We need the lower deck of a small tracked classroom robot, 2,000 a year. It ties both sides together and carries boards, cells and an upper deck.

Positions are from its middle, x to the rear, in mm:
- Side plates: eight M3 screws at x ±32.5 and ±62.5, y ±69.5. The plates' inner faces are at y ±77.5.
- Upper deck: four posts with M3 studs at (±90, ±66.5), bringing 22 N down in all, ten times that in a knock.
- Control board: M3 at (-63, 27.5), (-14.8, 26.2), (-57.9, -24.5) and (-30, -24.5).
- Cell holder: M3 at (42.7, 0) and (62.2, 0).
- Two M14 lamps facing forward at y ±30, 12 below the deck's underside.
- Wires drop at (-47.5, ±37.5) through bushes for 8 mm holes.
- Openings for servo bodies of 20 x 40.5 and 11.8 x 22.8.

Dry rooms. Weight matters.

Everything but the lamps sits on one plane, so this is a flat plate with one fold. I use 2.5 mm 5052-H32, which folds well and is light, cut by laser because 2,000 a year with this many holes doesn't pay for a die. Gold anodising finishes it.

The plate is 200 x 155 mm, as wide as the space between the side plates' inner faces. At the front a lip 108 mm wide folds down to 30.5 mm below the top face and carries the lamps. Their 14.2 mm holes are drilled after folding, so their height doesn't depend on the bend.

Each post stands outside a diagonal slot, with a neck of metal about 10 mm wide at either end. If one neck took it all, 5.5 N x 14 mm = 77 N mm would make 7 MPa, or 74 MPa in the knock.

Post and board holes are 3.4 mm. Side-plate holes are 3.8 mm, to take up scatter in the plates' folds. The servo openings are 21.3 x 41.3 and 12 x 24.8 mm. Further holes and slots are left free.

The part in CadQuery (millimetres):

```python
"""Deck."""

import cadquery as cq

SHEET, BEND_R = 2.5, 2.5
M3_HOLE = 3.2
M3_WIDE = 3.4  # in laser-cut patterns that another piece must match
DECK_L, DECK_W, DECK_CORNER = 200, 155, 10
LIP_X, LIP_W, LIP_DEPTH, LIP_CORNER = 105.5, 108, 30.5, 13
LAMP_Y, LAMP_DROP, LAMP_HOLE = 30, 14.5, 14.2
POST_X = 90
POST_Y = 66.5
FRAME_SCREW_X, FRAME_SCREW_Y = (32.5, 62.5), 69.5
CABLE_HOLE, LAMP_CABLE_HOLE, SIDE_HOLE = (-47.5, 37.5), (-72, 32), (0, 44.5)
HOLDER_SCREW_X = (42.7, 62.2)
LAMP_HOLES = [(s * LAMP_Y, SHEET - LAMP_DROP) for s in (-1, 1)]
UNO_HOLES = [(14, 2.5), (15.3, 50.7), (66, 7.6), (66, 35.5)]
BOARD_X = -65.5
BOARD_Y = 41.5
CABLE_HOLE_D = 8
BOARD_HOLES = [(BOARD_X + v, BOARD_Y - u) for u, v in UNO_HOLES]
SPARE_BOARD_HOLES = [(-63, -21), (-63, 21), (-15, -21), (-15, 20.5), (-49.5, 19.5), (-22, 19.5), (-37, -24), (-22, -24), (-38.5, -11.5)]
POST_HOLES = [(s * POST_X, side * POST_Y) for side in (-1, 1) for s in (-1, 1)]
BRACKET_HOLES = [(x, y) for xs, ys in ((FRAME_SCREW_X, (45, FRAME_SCREW_Y)), ((39.5, 55.5), (50, 64.5))) for x in xs for y in ys]
DECK_HOLES = {
    3: [(28.5, 10.5), (35.5, 3.5), (35.5, 10.5), (35.5, 17.5), (HOLDER_SCREW_X[0], 10.5)],
    M3_WIDE: [(HOLDER_SCREW_X[0], 0)],
    3.8: [*BRACKET_HOLES, *[(-x, y) for x, y in BRACKET_HOLES], (-79, 42), (-16, 42), (-10, 69), (10, 69), (27, 0), (52.2, 0), (57.2, 7), (HOLDER_SCREW_X[1], 0)],
    CABLE_HOLE_D: [CABLE_HOLE, LAMP_CABLE_HOLE],
    14: [(75.5, 0)],
    15: [SIDE_HOLE],
}
DECK_SLOTS = [(-90, 0, 86, 3.5, 90), (90, 0, 86, 3.5, 90), (-45.5, 0, 31, 3, 90), (0, 59, 23, 3, 0), (32, 34, 23, 3, 0), (82, 60, 20, 3.2, -45), (-82, 60, 20, 3.2, 45)]
SERVO_SEATS = [(8.5, 21.3, 41.3, (-5, 5), 50, 3), (-76, 12, 24.8, (0,), 32, 2.5)]


def both_sides(points):
    return sorted({(x, s * y) for x, y in points for s in (-1, 1)})


def deck_plate(post_holes):
    plate = (
        cq.Workplane("XY")
        .box(DECK_L, DECK_W, SHEET, centered=(True, True, False))
        .edges("|Z")
        .fillet(DECK_CORNER)
    )
    for d, points in DECK_HOLES.items():
        plate = plate.faces(">Z").workplane().pushPoints(both_sides(points)).hole(d)
    for d, points in ((M3_WIDE, [*BOARD_HOLES, *post_holes]), (M3_HOLE, SPARE_BOARD_HOLES)):
        plate = plate.faces(">Z").workplane().pushPoints(points).hole(d)
    for x, y, length, width, angle in DECK_SLOTS:
        for s in (-1, 1) if y else (1,):
            plate = (
                plate.faces(">Z").workplane()
                .pushPoints([(x, s * y)])
                .slot2D(length, width, s * angle)
                .cutBlind(-SHEET)
            )
    for x, length, width, ears, span, ear_w in SERVO_SEATS:
        plate = (
            plate.faces(">Z").workplane()
            .pushPoints([(x, 0)])
            .rect(length, width)
            .cutBlind(-SHEET)
            .faces(">Z").workplane()
            .pushPoints([(x + at, 0) for at in ears])
            .slot2D(span, ear_w, 90)
            .cutBlind(-SHEET)
        )
    return plate


def bent_lip():
    """The bend and the flat of the lip, from the edge of the deck down."""
    bend_x = -LIP_X + SHEET + BEND_R
    lip = (
        cq.Workplane("XZ")
        .moveTo(-DECK_L / 2, SHEET)
        .lineTo(bend_x, SHEET)
        .tangentArcPoint((-LIP_X, -BEND_R), relative=False)
        .lineTo(-LIP_X, SHEET - LIP_DEPTH)
        .lineTo(-LIP_X + SHEET, SHEET - LIP_DEPTH)
        .lineTo(-LIP_X + SHEET, -BEND_R)
        .tangentArcPoint((bend_x, 0), relative=False)
        .lineTo(-DECK_L / 2, 0)
        .close()
        .extrude(LIP_W / 2, both=True)
        .edges("|X and <Z")
        .fillet(LIP_CORNER)
    )
    lamp_holes = (
        cq.Workplane("YZ", origin=(-LIP_X, 0, 0))
        .pushPoints(LAMP_HOLES)
        .circle(LAMP_HOLE / 2)
        .extrude(SHEET)
    )
    return lip.cut(lamp_holes)


result = deck_plate(POST_HOLES).union(bent_lip())
```
